A small toy car of 140 g runs on four of these, two pressed on each axle. Distances are from the tyre's middle plane.

- Tyre: soft ring, 22.3 mm bore, 2.8 wide, 27 outside. It is stretched on in assembly and must not walk off.
- Axle: 2 mm steel, knurled at its end, which lies 0.5 inboard. It must not show outside.
- The axle's bearing face stands 7.5 to 7.7 inboard. The wheel runs against it with 0.2 to 0.4 play and so locates the axle sideways.
- Torque with the wheel held and the motor stalled: up to 0.23 N m.
- Room: up to 4 outboard and 3.2 inboard; within 4.7 of the axis, where a cover passes over the rear axle, up to the bearing face. Only the tyre may touch the table.
- The outside should look like a lorry's wheel.
- 240,000 a year, at the lowest piece and mould cost.

The tyre needs a flange on both sides, which normally means a mould with slides. Here the flanges alternate: each quarter of the rim has one on one side only, 86° long, so two plain mould halves reach past each other and form the whole groove. The wheel is moulded in ABS.

The seat is 22.8 mm across and stretches the tyre by 0.5, about 2%. The flanges reach 25.2, well inside the tread. The rim is 5.6 wide.

A hub runs 7.3 inboard, which leaves 0.2 to 0.4 mm before the bearing face. Its bore is 1.97 for the 2 mm axle and 6.8 deep; it is blind, so the axle's end stays covered. The knurl carries the torque. A web of 1.4 mm joins hub and rim, stiffened by a cross of 1 mm ribs on the inside. Outside, a shallow dish holds a hub cap, a nut and eight bolt heads, all formed in the direction of opening.

The part in FreeCAD (millimetres):

```python
"""Wheel."""

import FreeCAD as App
import Part
from FreeCAD import Vector
from math import cos, pi, radians, sin, tan

DRAFT = 0.6
EDGE = 0.4  # bevel on the outer edges of the flanges
TYRE_WIDTH = 2.8
BARREL_D, FLANGE_D, WHEEL_WIDTH = 22.8, 25.2, 5.6
DISH_D, DISH_Z, WEB_Z = 18.6, 0.5, -0.9
FLANGE_SPAN = 86
HUB_D, HUB_LENGTH = 5.6, 7.3
BOLTS, BOLT_RADIUS, BOLT_AF, BOLT_HEIGHT = 8, 6.9, 2.2, 1.1
HUB_CAP_D, HUB_NUT_AF = 9, 5
TRACK = 47
AXLE_D, AXLE_LENGTH = 2, 46
PRESS = 0.03

ORIGIN, UP = Vector(0, 0, 0), Vector(0, 0, 1)


def outline(points, z):
    """A level polygon."""
    corners = [Vector(x, y, z) for x, y in points]
    return Part.Face(Part.makePolygon(corners + corners[:1]))


def pad(x, y, z, width, length):
    """A level rectangle about its middle."""
    x0, x1, y0, y1 = x - width / 2, x + width / 2, y - length / 2, y + length / 2
    return outline([(x0, y0), (x1, y0), (x1, y1), (x0, y1)], z)


def hexagon(x, y, z, af, turn=0):
    """A level hexagon, sized across its flats, with a corner at the angle turn."""
    r = af / 2 / cos(pi / 6)
    angles = [radians(turn + 60 * i) for i in range(6)]
    return outline([(x + r * cos(a), y + r * sin(a)) for a in angles], z)


def across(points):
    """A polygon of (x, z) that faces -y."""
    corners = [Vector(x, 0, z) for x, z in points]
    return Part.Face(Part.makePolygon(corners + corners[:1]))


def tapered(z, d, height, taper):
    """A round boss or pocket that narrows from z on; a negative height goes down."""
    length = abs(height)
    return Part.makeCone(d / 2, d / 2 - length * tan(radians(taper)), length, Vector(0, 0, z), Vector(0, 0, height / length))


def make_wheel():
    """The flanges stand in turn on each side, so that the mould needs no slides."""
    half, land = WHEEL_WIDTH / 2, TYRE_WIDTH / 2
    wheel = Part.makeCylinder(BARREL_D / 2 - 1, WHEEL_WIDTH, Vector(0, 0, -half))
    for k in range(4):
        # Each quarter of the barrel narrows away from its flange
        s, seat = (-1 if k % 2 else 1), BARREL_D / 2
        lean = tan(radians(DRAFT))
        rim = [(seat - 1.5, -s * half), (seat - half * lean - 0.3, -s * half), (seat - half * lean, s * (0.3 - half)), (seat + land * lean, s * land), (seat + land * lean, s * half), (seat - 1.5, s * half)]
        flange = [(seat - 1, s * land), (FLANGE_D / 2, s * land), (FLANGE_D / 2, s * (half - EDGE)), (FLANGE_D / 2 - EDGE, s * half), (seat - 1, s * half)]
        for section, span in ((rim, 90), (flange, FLANGE_SPAN)):
            profile = across(section).rotated(ORIGIN, UP, 90 * k - span / 2)
            wheel = wheel.fuse(profile.revolve(ORIGIN, UP, span)).removeSplitter()

    wheel = wheel.cut(tapered(half, DISH_D, DISH_Z - half, 8))
    wheel = wheel.cut(tapered(-half, BARREL_D - 3, half + WEB_Z, 2))

    hub = tapered(WEB_Z, HUB_D + 0.2, -HUB_LENGTH - WEB_Z, 1)
    ribs = [pad(0, 0, WEB_Z, *size).extrude(Vector(0, 0, -1.5)) for size in ((BARREL_D - 2, 1), (1, BARREL_D - 2))]
    wheel = wheel.multiFuse([hub] + ribs).removeSplitter()

    cap = tapered(DISH_Z, HUB_CAP_D, 1, 15)
    nut_height = half - DISH_Z
    nut = Part.makeLoft([
        hexagon(0, 0, DISH_Z, HUB_NUT_AF).OuterWire,
        hexagon(0, 0, half, HUB_NUT_AF - 2 * nut_height * tan(radians(3))).OuterWire,
    ], True, True)
    bolts = []
    for i in range(BOLTS):
        turn = (i + 0.5) * 360 / BOLTS
        x, y = BOLT_RADIUS * cos(radians(turn)), BOLT_RADIUS * sin(radians(turn))
        bolts.append(hexagon(x, y, DISH_Z, BOLT_AF, turn).extrude(Vector(0, 0, BOLT_HEIGHT)))
    wheel = wheel.multiFuse([cap, nut] + bolts).removeSplitter()

    wheel = wheel.cut(Part.makeCylinder((AXLE_D - PRESS) / 2, HUB_LENGTH - (TRACK - AXLE_LENGTH) / 2, Vector(0, 0, -HUB_LENGTH)))
    wheel = wheel.cut(tapered(-HUB_LENGTH, AXLE_D + 0.5, 0.35, 45))
    return wheel.removeSplitter()


result = make_wheel()
Part.show(result)
```
